The shaft of a 6,000 rpm servo motor carries rotor, bearings and encoder; stations run rearward from the mounting face. Its output end is 9 h6, plain, from −25 to −5 mm, and takes 196 N across the tip, 49 N along the axis and 2.5 N m. A rubber lip seal for 15 mm runs at −2.5 to 1.5. Bearings sit at 2.5 to 9.5 (15 mm bore, which must locate the shaft both ways) and 50.5 to 57.5 (8 mm bore). The rotor's core and end rings, 12 mm in the bore, fill 15 to 49 and are bonded on from the rear; a 2.9 mm wide tab in the core, its tip 4.9 mm from the axis, sets its angle. The encoder's hub has a 1:5 taper bore, 7.4 mm across at station 59.5, is drawn on by an M3 screw, and must run true. Make 20,000 a year.

C45 is strong enough and can be induction hardened where the lip rubs. The shaft is turned from bar on a centre, and its seats are ground.

The tip load bends the 9 mm end by 196 × 22 = 4,300 N mm at the shoulder, which is 60 MPa; a 1.2 mm fillet eases the step. The front bearing is held between an 18 mm collar and a circlip in a 14.3 mm groove. The journals are 15.005 and 8.004 mm, the middle of k5, for a light press fit. Narrow reliefs let the grinding wheel run out at the shoulders.

The core's seat is 11.94 mm, which leaves 0.03 mm a side for the bond. Its keyway is 3 mm wide and open to the rear, so the core slides straight on. The floor lies 4.8 mm from the axis, above the 8 mm journal, which stays whole. The stub is ground to the 1:5 taper, so the hub centres without play.

The model, in FreeCAD:

```python
"""Shaft."""

import math
import FreeCAD as App
import Part
from FreeCAD import Vector

Z_AXIS = (Vector(0, 0, 0), Vector(0, 0, 1))
LEAD_IN, EDGE_BREAK = 0.4, 0.3
TAP_DRILL = {2: 1.6, 2.5: 2.05, 3: 2.5}
PILOT_H = 3
FRONT_BEARING = (15, 28, 7, 19.2)  # 6902; with 196 N on the shaft's tip, 20,000 h at a feed axis's mean 2000 rpm
REAR_BEARING = (8, 22, 7, 12.5)  # 608
FRONT_BEARING_AT, REAR_BEARING_AT = 2.5, 50.5
FRONT_JOURNAL_D, REAR_JOURNAL_D = FRONT_BEARING[0] + 0.005, REAR_BEARING[0] + 0.004  # the middle of k5
KEEPER_AT = FRONT_BEARING_AT + FRONT_BEARING[2]
CIRCLIP_GROOVE_D = 14.3
CIRCLIP_GROOVE_W = 1.1
STACK_END = 46.5
CORE_SHEET_T, CORE_SHEETS = 0.5, 58
CORE_L = CORE_SHEET_T * CORE_SHEETS
CORE_AT = STACK_END - CORE_L
CORE_BORE = 12
BOND_PLAY = 0.06
BALANCE_T = 2.5
KEY_W = 3
KEY_FLOOR = 4.8
SHAFT_D, SHAFT_OUT = 9, 25
SHAFT_FILLET, SHAFT_CHAMFER = 1.2, 0.5
CENTRE_HOLE = (2.5, 4.2, 5)  # drill, mouth of the 60 degree cone, depth
COLLAR_D = 18
CORE_SEAT_D, CORE_SEAT_AT = CORE_BORE - BOND_PLAY, CORE_AT - BALANCE_T
JOURNAL_END = REAR_BEARING_AT + REAR_BEARING[2] + 1
STUB_D, STUB_TAPER, SHAFT_END = 7.6, 1 / 5, 64.5  # the ground taper centres the disc's hub without play
STUB_TAP = (8, 10)  # depth of thread and of drill
STUB_CENTRE = 3.8  # mouth of the 60 degree cone for the grinder's centre
KEYWAY_AT = CORE_AT - 0.5  # centre of the keyway's closed end
SHAFT_RELIEF = (1.1, 0.2)  # width and depth of the wheel's run-out at a ground shoulder
SHAFT_GROOVES = [  # floor diameter, from, width, outside diameter
    (CIRCLIP_GROOVE_D, FRONT_BEARING_AT - CIRCLIP_GROOVE_W, CIRCLIP_GROOVE_W, FRONT_JOURNAL_D),
    (FRONT_BEARING[0] - 2 * SHAFT_RELIEF[1], KEEPER_AT - SHAFT_RELIEF[0], SHAFT_RELIEF[0], FRONT_JOURNAL_D),
    (CORE_BORE - 2 * SHAFT_RELIEF[1], CORE_SEAT_AT, SHAFT_RELIEF[0], CORE_SEAT_D),
    (REAR_BEARING[0] - 2 * SHAFT_RELIEF[1], REAR_BEARING_AT, SHAFT_RELIEF[0], REAR_JOURNAL_D),
]


def slope(length, angle):
    return length * math.tan(math.radians(angle))


def half_section(*points):
    """A closed outline of (radius, z) points, to be revolved about z."""
    corners = [Vector(r, 0, z) for r, z in points]
    return Part.Face(Part.makePolygon(corners + corners[:1]))


def stub_radius(station):
    return (STUB_D - STUB_TAPER * (station - JOURNAL_END)) / 2


def tapped_hole(size, depths):
    """A blind tapped hole that runs down from z = 0, with the drill's point."""
    thread, drill = depths
    r, core = size / 2, TAP_DRILL[size] / 2
    section = half_section((0, 0), (r, 0), (r, -thread), (core, -thread), (core, -drill), (0, -drill - slope(core, 31)))
    return section.revolve(*Z_AXIS, 360)


def shaft_outline():
    """The shaft's outside as (radius, station), from the output end to the encoder's taper."""
    out, track, front, collar, seat, rear = (d / 2 for d in (SHAFT_D, FRONT_BEARING[0], FRONT_JOURNAL_D, COLLAR_D, CORE_SEAT_D, REAR_JOURNAL_D))
    tip = stub_radius(SHAFT_END - EDGE_BREAK)
    return [(out - SHAFT_CHAMFER, -SHAFT_OUT), (out, SHAFT_CHAMFER - SHAFT_OUT), (out, -PILOT_H),
            (track - LEAD_IN, -PILOT_H), (track, SHAFT_CHAMFER - PILOT_H), (track, FRONT_BEARING_AT - CIRCLIP_GROOVE_W),
            (front, FRONT_BEARING_AT), (front, KEEPER_AT),
            (collar - EDGE_BREAK, KEEPER_AT), (collar, KEEPER_AT + EDGE_BREAK), (collar, CORE_SEAT_AT - EDGE_BREAK), (collar - EDGE_BREAK, CORE_SEAT_AT),
            (seat, CORE_SEAT_AT), (seat, REAR_BEARING_AT - 1), (seat - LEAD_IN, REAR_BEARING_AT),
            (rear, REAR_BEARING_AT), (rear, JOURNAL_END - 0.8),
            (STUB_D / 2, JOURNAL_END), (tip, SHAFT_END - EDGE_BREAK), (tip - EDGE_BREAK, SHAFT_END)]


drill, mouth, depth = CENTRE_HOLE
shaft = half_section((0, -SHAFT_OUT), *shaft_outline(), (0, SHAFT_END)).revolve(*Z_AXIS, 360)
root = [e for e in shaft.Edges if isinstance(e.Curve, Part.Circle)
        and abs(e.Curve.Radius - SHAFT_D / 2) < 1e-6 and abs(e.Curve.Center.z + PILOT_H) < 1e-6]
shaft = shaft.makeFillet(SHAFT_FILLET, root)
for floor, start, width, outside in SHAFT_GROOVES:
    groove = half_section((floor / 2, start), (outside / 2, start), (outside / 2, start + width), (floor / 2, start + width))
    shaft = shaft.cut(groove.revolve(*Z_AXIS, 360))
centre = half_section((0, -SHAFT_OUT), (mouth / 2, -SHAFT_OUT), (drill / 2, slope((mouth - drill) / 2, 60) - SHAFT_OUT),
                      (drill / 2, depth - SHAFT_OUT), (0, depth + slope(drill / 2, 31) - SHAFT_OUT))
shaft = shaft.cut(centre.revolve(*Z_AXIS, 360))
shaft = shaft.cut(tapped_hole(3, STUB_TAP).translated(Vector(0, 0, SHAFT_END)))
cone_h = slope(STUB_CENTRE / 2 - 1, 60)
shaft = shaft.cut(Part.makeCone(1, STUB_CENTRE / 2, cone_h, Vector(0, 0, SHAFT_END - cone_h)))

# keyway for the laminations, open to the rear
left, right = Vector(-KEY_W / 2, KEY_FLOOR, KEYWAY_AT), Vector(KEY_W / 2, KEY_FLOOR, KEYWAY_AT)
closed_end = Part.Arc(left, Vector(0, KEY_FLOOR, KEYWAY_AT - KEY_W / 2), right).toShape()
sides = Part.makePolygon([right, Vector(KEY_W / 2, KEY_FLOOR, SHAFT_END), Vector(-KEY_W / 2, KEY_FLOOR, SHAFT_END), left])
keyway = Part.Face(Part.Wire([closed_end] + sides.Edges)).extrude(Vector(0, CORE_SEAT_D, 0))
shaft = shaft.cut(keyway)

result = shaft.removeSplitter()
Part.show(result)
```
